- Closes one side of a drone's camera housing, carries the pivot on that side, and limits the tilt.
- Datum: the middle of the tilt axis (y). The camera looks along -x, and z is up.
- Housing: 66 mm long and 84 mm high with 18 mm corners and a 1 mm wall, open at y = 21. It takes ST2.2 x 6.5 screws at x = ±24.5, z = ±33.5, in holes 6 mm deep.
- Pivot: a hollow metal stub, 12 mm across, put in from inside. Its 16 mm flange bears at y = 27.
- Fork arm outside: inner face at y = 33. Its rounded end has a radius of 17.5 mm about the axis, and its sides rise from there, widening slightly.
- Travel: 25° up from level to 115° down, with stops a little beyond.
- Loads: half of a 0.14 kg camera at 9 g, and 0.05 N m of motor torque on the stops.
- Rain, 150 a year.

The pivot decides the shape. The skin is 1 mm, but around the stub it thickens to a solid boss, 17 mm across and 4.5 mm deep, with a 12.2 mm hole. This gives the bonded stub length to stay square. A round cheek, 45 mm across, brings the boss out to y = 31.5, which is 1.5 mm from the fork.

Two pegs, 3 mm across, stand 20 mm from the axis. They pass the fork's round end with 1 mm to spare and meet its sides about 7.5° beyond either end of the travel. The fork's side pushes a peg only 18.6° off the line to the axis, so the lever is 20 × sin 18.6° = 6.4 mm, and motor torque presses with 0.05 / 0.0064 = 7.8 N. Even at the peg's tip, 3.5 mm out, that bends its root with 27 N mm, or 10 MPa. PA12 bears over 40 MPa, so plain printed pegs will do.

Four tongues reach 2 mm into the housing with 0.2 mm of play and centre the cover roughly. The screws, with 0.15 mm round them in their 2.5 mm holes, settle it. The screw heads sit in recesses over 1.8 mm of material, which leaves 4.7 mm of thread. A bead of sealant round the seam keeps rain out of it, and peels off for service.

It is printed in PA12 powder, smoothed and painted.

The model, in CadQuery:

```python
"""Camera cover."""

from math import cos, radians, sin
import cadquery as cq

TAPPING_CLEAR = 2.5
SKIN = 1
PLAY = 0.2  # between sintered pieces
CAMERA, CAMERA_R, CAMERA_EDGE_R, CAMERA_SEAM = (66, 56, 84), 18, 6, 21
CAMERA_SCREWS = (24.5, 33.5)
CHEEK_D, CHEEK_Y = 45, 31.5
TILT_LUGS = (-108, -162)
STUB_SEAT_D = 12
STUB_FLANGE_D = 16
STUB_Y = 27


def round_bar(places, y, d, length):
    """A bar along +Y from each (x, z) place at height y."""
    return cq.Workplane("XZ", origin=(0, y, 0)).pushPoints(places).circle(d / 2).extrude(-length)


def corners(half):
    return [(sx * half[0], sy * half[1]) for sx in (1, -1) for sy in (1, -1)]


def camera_body(inset):
    """The camera's body beyond the seam, with its round cheek."""
    length, width, height = (v - 2 * inset for v in CAMERA)
    body = (
        cq.Workplane("XZ", origin=(0, CAMERA_SEAM, 0))
        .rect(length, height)
        .extrude(-(width / 2 - CAMERA_SEAM))
        .edges("|Y")
        .fillet(CAMERA_R - inset)
        .faces(">Y")
        .edges()
        .fillet(CAMERA_EDGE_R - inset)
        .union(round_bar([(0, 0)], CAMERA_SEAM, CHEEK_D - 2 * inset, CHEEK_Y - inset - CAMERA_SEAM))
    )
    if not inset:
        body = body.faces(">Y").edges().fillet(1.5)
    return body


COVER_SCREW_SEAT = CAMERA_SEAM + 1.8

screws = corners(CAMERA_SCREWS)
room = (
    camera_body(SKIN)
    .cut(round_bar(screws, CAMERA_SEAM, 7.6, 10))
    .cut(round_bar([(0, 0)], STUB_Y, STUB_FLANGE_D + 1, 10))
)
cover = camera_body(0).cut(room)

# tongues that centre it in the shell
x, z = CAMERA[0] / 2 - SKIN - PLAY, CAMERA[2] / 2 - SKIN - PLAY
tongues = cq.Workplane("XZ", origin=(0, CAMERA_SEAM - 2, 0))
cover = cover.union(tongues.pushPoints([(0, z - 0.5), (0, 0.5 - z)]).rect(20, 1).extrude(-6))
cover = cover.union(tongues.pushPoints([(x - 0.5, 0), (0.5 - x, 0)]).rect(1, 16).extrude(-6))

# tilt stops against the yoke
stops = [(20 * cos(radians(a)), 20 * sin(radians(a))) for a in TILT_LUGS]
cover = cover.union(round_bar(stops, CHEEK_Y - 0.5, 3, 4))

cover = (
    cover.cut(round_bar([(0, 0)], STUB_Y, STUB_SEAT_D + PLAY, 10))
    .cut(round_bar(screws, CAMERA_SEAM, TAPPING_CLEAR, 10))
    .cut(round_bar(screws, COVER_SCREW_SEAT, 4.7, 10))
)

result = cover
```
